Crews plug a data lead into the tail of an underwater vehicle through a recess in its skin. Design the lining of that recess.

The datum is its seat, a flat 105 mm from the tail's axis, with z pointing outward. The seat lies in a round pocket 43 mm across and up to 6 mm deep. Two M3 threads sit 15 mm fore and aft of the centre. The connector is already screwed in at the centre: a hexagon 19 mm across flats, 6 mm high. Its cap is 22 mm across and reaches z = 42.

The skin has a 61 mm hole. Its radius round the tail's axis is 158.5 mm at 16 mm forward of the centre and 153.5 mm at 54 mm aft. The recess leans 24° to port from the top.

Bare fingers must turn the cap, and water must run out on deck. The space behind is flooded, so no pressure acts across the lining. 12 a year.

I make this as a stepped cup, printed in PA12. Its rim is cut to the tail's double curve, which costs nothing extra in a print and would need a special mould for only 12 a year.

The base is 42 mm across, to drop into the pocket. From 6.5 mm up, just clear of the pocket's edge, it widens to 60 mm. Inside that is 54 mm across, which leaves 16 mm for fingers all round the cap.

The floor is 4 mm thick and holds two countersunk M3 screws. Its 23 mm hole passes over the connector's hexagon, which is 22 mm across corners, so the lining comes off without breaking the connector's seal.

A slot 8 mm wide on the port side, which is the low one, starts at the floor and drains the cup. With no pressure across them, walls of 2 mm at the base and 3 mm above are enough.

The part in CadQuery (millimetres):

```python
"""Data well."""

import cadquery as cq

HULL_R = 162
SEAM_X = 3508  # aft end cap to tail fairing
TAIL_SKIN = [(SEAM_X, HULL_R), (3560, 161), (3620, 158.5), (3690, 153.5), (3750, 147), (3820, 137.5), (3888, 126)]
FIN_RING_X = 3888
WELL_X, WELL_FLOOR_R = 3636, 105
WELLS = {"data": (60, 42, 30)}  # mouth, floor, screws apart
WELL_DRAIN = (8, 14)  # a slot in the low side of each, from its floor up
CLEAR = {3: 3.4}
SUNK = 2.24  # a countersunk head, in diameters


def tail_body(under):
    """All that lies more than `under` below the tail's skin, about the seam."""
    return (
        cq.Workplane("XY")
        .spline([(x - SEAM_X, r - under) for x, r in TAIL_SKIN])
        .lineTo(FIN_RING_X - SEAM_X, 0)
        .lineTo(0, 0)
        .close()
        .revolve(360, (0, 0, 0), (1, 0, 0))
        .rotate((0, 0, 0), (1, 0, 0), 200)
    )


WELL_T = 4


def well(mouth, floor, screws):
    """A cup from the tail tube's seat out to the skin."""
    low, high, top = 6.5, 11.5, HULL_R - WELL_FLOOR_R  # it widens just over the pocket's edge, which leaves room for fingers round the cap
    outside = [(floor / 2, 0), (floor / 2, low), (mouth / 2, high), (mouth / 2, top)]
    inside = [
        (11.5, 0),
        (11.5, WELL_T),
        (floor / 2 - 2, WELL_T),
        (floor / 2 - 2, low + 2.5),
        (mouth / 2 - 3, high + 2.5),
        (mouth / 2 - 3, top),
    ]
    drain = cq.Workplane("XY", origin=(0, -mouth, WELL_T)).box(
        WELL_DRAIN[0], mouth, WELL_DRAIN[1], centered=(True, False, False)
    )
    return (
        cq.Workplane("XZ")
        .polyline(outside + inside[::-1])
        .close()
        .revolve(360, (0, 0, 0), (0, 1, 0))
        .intersect(tail_body(0).translate((SEAM_X - WELL_X, 0, -WELL_FLOOR_R)))
        .cut(drain)
        .copyWorkplane(cq.Workplane("XY", origin=(0, 0, WELL_T)))
        .pushPoints([(side * screws / 2, 0) for side in (-1, 1)])
        .cskHole(CLEAR[3], SUNK * 3, 90)
    )


result = well(*WELLS["data"])
```
